A 60 W converter board is to be potted in this housing, which takes up its 10 W of heat and stands on a metal plate; 3,000 a year are needed. Measured from the middle of its underside, the board is 149.4 x 55.4 x 1.6 mm with its lower face at z 7 and parts up to z 34 that need 4 mm of air above them, a 1.5 mm cover of the same plan closes the top, and potting reaches z 32. Two power packages press on the inside of the rear wall at y 28, with M3 screws at x 10 and -42, z 26, while end caps at x ±75, 72 mm wide and flat only above z 3, are held by 2.9 mm tapping screws at y ±31.5, z 10 and 36.

Everything but the two M3 holes runs the full length, which suits an extrusion. The case is a 150 mm length of 6063-T6 channel, 60 mm wide and 42 mm high, sawn, drilled and anodised black to radiate.

Walls are 2 mm. The floor is 3.5 mm, because the end caps curve away below z 3: the floor's top has to meet their flat part, or potting would run out through the slit.

Ledges 1.8 mm deep form slots for board and cover, each with 0.4 mm of play in height. The board has 0.3 mm on each side, so 1.5 mm of its edge rests on the ledge.

The four screw ports stand outside the walls with 2.3 mm bores. They are open along one side, so the section has no closed hollow and the die stays simple. The tapping screws cut through the anodising and earth the case.

CAD program (FreeCAD, mm):

```python
"""Module case."""

from math import cos, radians, sin

import FreeCAD as App
import Part
from FreeCAD import Vector

CASE_L, CASE_W, CASE_H, CASE_T = 150, 60, 42, 2
CASE_FLOOR = 3.5  # it reaches above the end caps' bends, so that their flat faces shut the potting in
LEDGE_W, LEDGE_T, SLOT_PLAY = 1.8, 1.5, 0.4
PORT_Y, PORT_ZS, PORT_D, PORT_HOLE = 31.5, (10, 36), 6, 2.3
COVER_T = 1.5
BOARD_T = 1.6
COVER_Z = CASE_H - LEDGE_T - SLOT_PLAY - COVER_T
BOARD_Z = 7
M3_CLEAR = 3.4
TRANSISTOR_X, RECTIFIER_X, POWER_HOLE_Z = 10, -42, 26
INNER_WALL = CASE_W / 2 - CASE_T


def screw_port(z):
    """A screw port along the case, open to the outside over 60 degrees."""
    center = Vector(-CASE_L / 2, PORT_Y, z)

    def at(radius, angle):
        return center + Vector(0, radius * cos(radians(angle)), radius * sin(radians(angle)))

    outer, inner = PORT_D / 2, PORT_HOLE / 2
    edges = [
        Part.Arc(at(outer, 30), at(outer, 180), at(outer, 330)).toShape(),
        Part.LineSegment(at(outer, 330), at(inner, 330)).toShape(),
        Part.Arc(at(inner, 330), at(inner, 180), at(inner, 30)).toShape(),
        Part.LineSegment(at(inner, 30), at(outer, 30)).toShape(),
    ]
    return Part.Face(Part.Wire(edges)).extrude(Vector(CASE_L, 0, 0))


def half_channel():
    """Half a channel with slots for board and cover, and two open screw ports."""
    ledges = (BOARD_Z - LEDGE_T, BOARD_Z + BOARD_T + SLOT_PLAY, COVER_Z - LEDGE_T, CASE_H - LEDGE_T)
    floor = Part.makeBox(CASE_L, CASE_W / 2, CASE_FLOOR, Vector(-CASE_L / 2, 0, 0))
    wall = Part.makeBox(CASE_L, CASE_T, CASE_H, Vector(-CASE_L / 2, INNER_WALL, 0))
    return floor.multiFuse(
        [wall]
        + [Part.makeBox(CASE_L, LEDGE_W, LEDGE_T, Vector(-CASE_L / 2, INNER_WALL - LEDGE_W, z)) for z in ledges]
        + [screw_port(z) for z in PORT_ZS]
    )


power_holes = [
    Part.makeCylinder(
        M3_CLEAR / 2, 3 * CASE_T, Vector(x, CASE_W / 2 - 1.5 * CASE_T, POWER_HOLE_Z), Vector(0, 1, 0)
    )
    for x in (TRANSISTOR_X, RECTIFIER_X)
]

half = half_channel()
result = half.fuse(half.mirror(Vector(0, 0, 0), Vector(0, 1, 0)))
for hole in power_holes:
    result = result.cut(hole)
result = result.removeSplitter()
Part.show(result)
```
